- When a robot drives against a step, the edge pushes the rubber track inward on its front ramp. This part must catch the belt before it reaches the frame's plate.
- Datum: idler axis; u runs toward the first road wheel, v outward to the belt.
- The belt's inner face is at v 40. The plate, 4 mm thick, ends at v 31, and has M4 threads through it at (42, 26.5) and (55, 26.5).
- Neighbours: idler wheels of 80 mm at (0, 0), and a 44 mm roller at (85, 18). The front arm's 8 mm stop pin stands 3 mm out of the plate's outer face, and comes to (52.6, 17.4) when the arm is fully up.
- Sideways from the track's middle, the plate's outer face is at 17 mm. Lugs 8 mm high pass inside 10.5 mm and outside 43 mm.
- Force: 200 N from the robot's weight, 600 N in a bump, while the belt slides at up to 1.4 m/s.
- Wet grit; yearly need 240, for left and right.

Idler and roller leave about 25 mm between their rims, too little for another wheel, so a sliding block fills the gap. Acetal slides on wet rubber without lubrication. A flat profile can be laser-cut from 12 mm plate, with no tool to pay for.

The working face lies at v 37: 3 mm inside the belt, so it doesn't rub in normal driving, and 6 mm outside the plate's edge. Its flat is 34 mm long and 12 mm wide, so 600 N presses with about 1.5 MPa. The 12 mm thickness takes it from 17 to 29 mm off the middle, clear of both sets of lugs.

The ends slope to follow the round neighbours, with about 3 mm of air to the idler and 1.5 mm to the roller. The low side, at v 22, clears the arm's stop pin by only 0.6 mm, so it can't go lower. Two 4.5 mm holes for M4 screws sit low, 10.5 mm under the face, so wear doesn't reach the heads. The outline is symmetrical, so one piece fits either side.

The part in CadQuery (millimetres):

```python
"""Ramp shoe. A step presses the track onto it, and not onto the side plate's edge.

Drawn where it stands in the robot's side view: X runs to the rear, Y up from the ground,
and the idler's axis is at IDLER_AT. on_ramp() turns the brief's (u, v) into X and Y.
"""

import math
import cadquery as cq

CLEAR = {2.5: 2.9, 3: 3.4, 4: 4.5, 5: 5.5, 6: 6.6, 8: 9}  # ISO 273 medium
BELT_T = 7
RIB_H = 6
WHEEL_D = 80
WHEEL_Z = RIB_H + BELT_T + WHEEL_D / 2
SPROCKET_AT = (425, 160)
SPROCKET_D = 101.5
RUN_Z = SPROCKET_AT[1] + SPROCKET_D / 2
IDLER_AT = (-427, RUN_Z - WHEEL_D / 2)
SHOE, SHOE_SCREWS, SHOE_T = [(28, 37), (37, 22), (60, 22), (69, 37)], [(42, 26.5), (55, 26.5)], 12  # (u, v)
SHOE_R = 2
ARM_PITCH = 108
FIRST_PIVOT_Y = 270
ARM_COUNT = 7
ARM_AXLE = (40, -60)
PIVOT_Z = WHEEL_Z - ARM_AXLE[1]
PIVOT_Y = [FIRST_PIVOT_Y - k * ARM_PITCH for k in range(ARM_COUNT)]


def polar(start, length, angle):
    return (start[0] + length * math.cos(math.radians(angle)), start[1] + length * math.sin(math.radians(angle)))


def plus(a, b):
    return tuple(p + q for p, q in zip(a, b))


def slope(a, b):
    return math.degrees(math.atan2(b[1] - a[1], b[0] - a[0]))


def on_ramp(u, v):
    angle = slope(IDLER_AT, plus(PIVOTS[-1], ARM_AXLE))
    return polar(polar(IDLER_AT, u, angle), v, angle - 90)


PIVOTS = [(y, PIVOT_Z) for y in PIVOT_Y]


shoe = (
    cq.Workplane("XY")
    .polyline([on_ramp(*p) for p in SHOE])
    .close()
    .extrude(SHOE_T)
    .edges("|Z")
    .fillet(SHOE_R)
    .faces(">Z")
    .workplane(origin=(0, 0, 0))
    .pushPoints([on_ramp(*p) for p in SHOE_SCREWS])
    .hole(CLEAR[4])
)

result = shoe
```
